Two 6 mm beech dowels stick out of a drone's wing and carry the front of its fuselage. They lie 40 mm apart, 6.5 mm above the wing's flat underside. A first wall holds them near the leading edge; the part wanted holds their rear ends, with its middle 17 mm behind the middle of that wall. In a 4 g pull-out each dowel is loaded with about 25 N across its axis, 12 mm ahead of the first wall's middle. The part spans two plywood ribs, 3 mm thick, whose inner faces are 72 mm apart, and stands on a lower skin 0.4 mm thick. Production is 20 wings a year.

Each dowel acts as a lever over the first wall, so its rear end pushes with 25 x 12/17 = 18 N. A flat cross-wall in 3 mm plywood takes that easily: over a 6 mm dowel the bearing pressure is 1 MPa.

It is laser-cut, which places both holes in one pass. That matters more than strength, because the dowels must stay parallel to enter the fuselage. The holes are 6.1 mm, for a thin glue line.

The wall stands on the skin and is 12.1 mm high, which leaves about 3 mm of wood over and under each hole. At the dowels' height a 6 mm tab at each end goes right through its rib. The load passes into the ribs through wood, and the tabs hold the wall at the right height while the glue sets.

CAD program (FreeCAD, mm):

```python
"""Dowel web, drawn lying flat: y is the height above the wing's underside, and z points aft."""

import FreeCAD as App
import Part
from FreeCAD import Vector

SIDES = (1, -1)
GLUE = 0.1  # bond line
SKIN = 0.4
STRONG_T = 3
ROOT_BAY = 36
DOWEL = (20, 6.5)
DOWEL_D = 6
WEB_TOP = 12.5

thickness = STRONG_T


def between(x0, x1, y0, y1):
    """A rectangular plate by its four sides."""
    return Part.makeBox(x1 - x0, y1 - y0, thickness, Vector(x0, y0, 0))


web = between(-ROOT_BAY, ROOT_BAY, SKIN, WEB_TOP)
tabs = between(-ROOT_BAY - STRONG_T, ROOT_BAY + STRONG_T, DOWEL[1] - 3, DOWEL[1] + 3)
piece = web.fuse(tabs).removeSplitter()

for side in SIDES:
    piece = piece.cut(
        Part.makeCylinder((DOWEL_D + GLUE) / 2, thickness, Vector(side * DOWEL[0], DOWEL[1], 0))
    )

result = piece
Part.show(result)
```
